Anglers of up to 130 kg sit for eight hours on this padding, which rests on a plywood board 308 mm deep and 394 mm wide. A rigid plastic cup, 132 mm wide and 65 mm high, stands on the board in the middle of the front edge and reaches back to 73.5 mm in front of the board's centre. The padding must leave room for it. A vinyl cover 1 mm thick is drawn over the top from front to back, and flat panels close the two ends. 2,000 cushions a year are made, and they get damp.

The pad is polyurethane foam, 55 mm thick, 310 mm deep and 396 mm wide. It overhangs the board by 1 mm all round, so the cover bears on foam and not on the plywood's upper edge.

The top front and rear edges are rounded to 20 mm. The front one lies under the sitter's thighs, and the cover pulls smoothly over both. The two ends stay flat for their panels.

A notch 133 mm wide goes right through the foam at the front and ends 72 mm from the centre. It clears the cup by 0.5 mm at each side and 1.5 mm behind. Its inner corners have a 5 mm radius.

The pad is foamed in a shut mould, so the rounded edges and the notch come out to shape with no cutting. Only the thin flash at the mould's joint and vents is trimmed off. It is glued to the board before the cover goes on.

The model, in OpenSCAD:

```openscad
// Foam. The origin is the middle of the board's underside, and +x is the front.

$fn = 96;

TIER_X = 160;

// board and foam
BOARD_T = 15;
CUSHION_X = 155;
CUSHION_Y = 198;
CUSHION_H = 55;
CUSHION_R = 20;

HOOD_W = 132;
HOOD_L = 85;

NOTCH_W = HOOD_W + 1;
NOTCH_X = TIER_X - HOOD_L - 3;
NOTCH_R = 5;

module hood_notch(x) {
    translate([x + HOOD_L, 0, 0])
        linear_extrude(2 * CUSHION_H)
            offset(r = NOTCH_R)
                square([2 * (HOOD_L - NOTCH_R), NOTCH_W - 2 * NOTCH_R], center = true);
}

module cushion_profile() {
    hull() {
        translate([-CUSHION_X, 0])
            square([2 * CUSHION_X, CUSHION_H - CUSHION_R]);
        for (side = [-1, 1])
            translate([side * (CUSHION_X - CUSHION_R), CUSHION_H - CUSHION_R])
                circle(r = CUSHION_R);
    }
}

module foam() {
    difference() {
        translate([0, 0, BOARD_T])
            rotate([90, 0, 0])
                linear_extrude(2 * CUSHION_Y, center = true)
                    cushion_profile();
        hood_notch(NOTCH_X);
    }
}

foam();
```
